In each foot of a toy robot, your part closes the gear train and helps carry the ankle.

Datum: wheel axle, at the face of the gearbox plate. F is forward, U up, O outward.

- 2 mm gear pins at F 29.7, 19.7 and 9.7, U 2.6. Their gears, 15.6 mm across, end at O 5.9, 8.7 and 11.5. Motor pinion: F 39.7, U 2.6.
- Output gear on the axle: 15.6 mm to O 11.3, then a 6 mm sleeve to the wheel at O 14.1.
- 3 mm pins: ankle F 18, U 32; leg bar F 30, U 22, with a 4.2 × 0.8 collar on the plate. The leg starts at O 7.85.
- Plate holes for 2.2 mm screws: F 20.5, U 19; F −9.4, U 9.9.
- Sole: floor at U −8.7; screw posts at F 49 and F −16.5, O 4.5, tops at U −3.

Teeth press with 5 N; a child may pull the foot with 70 N. 200,000 a year.

Gears and ankle both hang on pins, so one moulding holds them all in line. Acetal suits it, because the output sleeve turns directly in its wall.

The box is 1.5 mm thick and ends at O 13.5, 0.6 mm short of the wheel. It is open below, where the sole closes it, which keeps the tool simple. Short bosses stand 0.2 mm off each pinned gear, so the gears cannot wander along their pins.

A narrower tower rises to the ankle and stops at O 7.6, clear of the leg. Its bosses hold both 3 mm pins over most of its depth. Half of 70 N on the ankle pin is 35 / (3 × 7.6) = 1.5 MPa.

That pull leaves through two lugs on the sole's posts. At the root each is 8.5 × 1.8 mm, and 37 N at 3.5 mm gives about 28 MPa. This is the most loaded section, so its corners are rounded by 0.7 mm. The lugs' slots open outward, so they need no cores.

The part in FreeCAD (millimetres):

```python
"""Gearbox cover. x runs along O, y backward (against F) and z along U; the brief's datum lies at (2.5, 18, 12)."""

import math
import FreeCAD as App
import Part
from FreeCAD import Vector

RIB_DRAFT = 0.6
CASE_CORNER = 0.7
ANKLE_Z = 44
BAR_Y = -12  # second pivot of the leg's parallelogram


def polar(r, angle):
    return r * math.cos(math.radians(angle)), r * math.sin(math.radians(angle))


def normals(points):
    """The inward normal of each side of an outline."""
    return [Vector(a[1] - b[1], b[0] - a[0], 0).normalize() for a, b in sides_of(points)]


def inset(points, by):
    """An outline (u, v, corner), convex and counterclockwise, with each side moved inward."""
    inward, out = normals(points), []
    for k, (u, v, r) in enumerate(points):
        m, n = inward[k - 1], inward[k]
        det = m.x * n.y - m.y * n.x
        out.append((u + by * (n.y - m.y) / det, v + by * (m.x - n.x) / det, max(r - by, 0.5) if r else 0))
    return out


def outline(points, place):
    """A closed wire through (u, v, corner). The corner is an arc of that radius."""
    spots, size = [place(*p[:2]) for p in points], [p[2] if len(p) > 2 else 0 for p in points]
    bends, edges = [], []
    for k, c in enumerate(spots):
        near = [(spots[j] - c, 0.47 if size[j] else 0.9) for j in (k - 1, (k + 1) % len(spots))]
        angle = near[0][0].getAngle(near[1][0])
        reach = min(size[k] / math.tan(angle / 2), *(d.Length * share for d, share in near))
        a, b = (c + Vector(d).normalize() * reach for d, _ in near)
        crown = c + ((a + b) * 0.5 - c) * (1 / (1 + math.sin(angle / 2)))
        bends.append((a, b, Part.Arc(a, crown, b).toShape() if size[k] else None))
    for (_, b, bend), (a, _, _) in zip(bends, [*bends[1:], bends[0]]):
        if bend is not None:
            edges.append(bend)
        edges.append(Part.LineSegment(b, a).toShape())
    return Part.Wire(edges)


def prism(points, start, end, draft, edge=0):
    """An outline (y, z, corner) drawn along X from start to end, tapering by the draft, with a round edge at the end."""
    far = inset(points, (end - start) * math.tan(math.radians(draft)))
    near_wire = outline(points, lambda y, z: Vector(start, y, z))
    far_wire = outline(far, lambda y, z: Vector(end, y, z))
    solid = Part.makeLoft([near_wire, far_wire], True, True)
    return solid.makeFillet(edge, end_face(solid).Edges) if edge else solid


def end_face(shape):
    """The face farthest along X."""
    return max(shape.Faces, key=lambda f: f.CenterOfMass.x)


def rect(u0, u1, v0, v1, r=0):
    return [(u0, v0, r), (u1, v0, r), (u1, v1, r), (u0, v1, r)]


def rod(at, d, start, end, draft=0):
    """A round bar or hole along X: d across at its start, growing by the draft."""
    length = abs(end - start)
    base, way = Vector(start, *at), Vector(math.copysign(1, end - start), 0, 0)
    if not draft:
        return Part.makeCylinder(d / 2, length, base, way)
    return Part.makeCone(d / 2, d / 2 + length * math.tan(math.radians(draft)), length, base, way)


def sides_of(points):
    return list(zip(points, [*points[1:], points[0]]))


SMALL_PILOT = 1.8
SMALL_POST_D = 4.4
PIN_D = 3
BAR_DROP = 10
TOWER_X = 10.1
MODULE = 0.5
PINION = 10
WHEEL = 30
STAGE = MODULE * (PINION + WHEEL) / 2
GEAR_W, PINION_W, GEAR_PIN = 2.2, 3, 2
AXLE = (18, 12)
TRAIN_RISE = 15  # the last stage climbs from the axle at this angle
TRAIN = [(AXLE[0] - polar(STAGE, TRAIN_RISE)[0] - k * STAGE, AXLE[1] + polar(STAGE, TRAIN_RISE)[1]) for k in (3, 2, 1, 0)]  # motor, then three pins
GEARS_X = [3.2 + 2.8 * k for k in range(4)]
PLATE_X, BOX_X, BOX_WALL = (1, 2.5), 16, 1.5
BOX = [(-27.5, 3.4, 0), (31, 3.4, 0), (31, 25.5, 4), (-27.5, 25.5, 5)]
TOWER = [(-19, 22, 0), (6.2, 22, 0), (4.2, ANKLE_Z + 4.5, 4), (-4, ANKLE_Z + 4.5, 4), (-16.5, ANKLE_Z - BAR_DROP + 2, 4)]
BOX_SCREWS, LUGS, LUG_Z = [(-2.5, 31), (27.4, 21.9)], [(7, -31), (7, 34.5)], 9
DOG_D = 6
PIN_COLLAR = (4.2, 0.8)


def gearbox_room():
    x = PLATE_X[1]
    chamber = prism([(y, z if z > 6 else 0, r) for y, z, r in inset(BOX, BOX_WALL)], x - 1, BOX_X - BOX_WALL - 0.1, RIB_DRAFT, CASE_CORNER)
    return chamber, prism([(y, max(z, 25.5), r or 1) for y, z, r in inset(TOWER, BOX_WALL)], x - 1, TOWER_X - BOX_WALL, 0.6, CASE_CORNER)


def is_root(edge):
    """Whether an edge is a root of the tower's face or of a lug."""
    c = edge.CenterOfMass
    tower = edge.Length > 15 and abs(c.x - TOWER_X) < 0.01 and 25 < c.z < 26
    on_wall = min(abs(c.y - BOX[0][0]), abs(c.y - BOX[1][0])) < 0.2
    return tower or (on_wall and LUG_Z - 0.1 < c.z < LUG_Z + 1.9)


x, pins = PLATE_X[1], ((0, ANKLE_Z), (BAR_Y, ANKLE_Z - BAR_DROP))
posts = [*(rod(at, SMALL_POST_D, x - 2, 20, RIB_DRAFT) for at in BOX_SCREWS), *(rod(at, 7.4, x - 2, 20, RIB_DRAFT) for at in pins)]
spacers = [rod(at, 3.9, gear + GEAR_W + PINION_W + 0.2, 20, 1) for at, gear in zip(TRAIN[1:], GEARS_X)]

cover = prism(BOX, x, BOX_X, 0.6)
rim = sorted(end_face(cover).Edges, key=lambda e: e.CenterOfMass.z)[1:]
cover = cover.makeFillet(CASE_CORNER + BOX_WALL, rim)
cover = cover.fuse(prism(TOWER, x, TOWER_X, 0.6)).removeSplitter()
lugs = [prism(rect(y - 3.8, y + 3.8, LUG_Z - 0.03, LUG_Z + 1.84), x, lx + 4, RIB_DRAFT) for lx, y in LUGS]
cover = cover.multiFuse(lugs).removeSplitter()
cover = cover.makeFillet(CASE_CORNER, [e for e in cover.Edges if is_root(e)])  # the roots of the tower's face and of the lugs

for room in gearbox_room():
    cover = cover.cut(room.cut(posts + spacers))

for lx, y in LUGS:
    slot = [(lx - 1.2, y - 1.2, 1.2), (15, y - 1.35), (15, y + 1.35), (lx - 1.2, y + 1.2, 1.2)]
    wire = outline(slot, lambda u, v: Vector(u, v, LUG_Z - 1))
    cover = cover.cut(Part.Face(wire).extrude(Vector(0, 0, 4)))

cover = cover.cut([*(rod(at, GEAR_PIN + 0.12, BOX_X + 0.5, 0, RIB_DRAFT) for at in TRAIN[1:]), rod(AXLE, DOG_D + 0.25, 0, 20), *(rod(at, PIN_D + 0.06, x, 20, RIB_DRAFT) for at in pins)])
cover = cover.cut([rod(pins[1], PIN_COLLAR[0] + 0.4, x - 1, x + PIN_COLLAR[1] + 0.15), *(rod(at, SMALL_PILOT + 0.1, 0, x + 6.2, -RIB_DRAFT) for at in BOX_SCREWS)])

result = cover
Part.show(result)
```
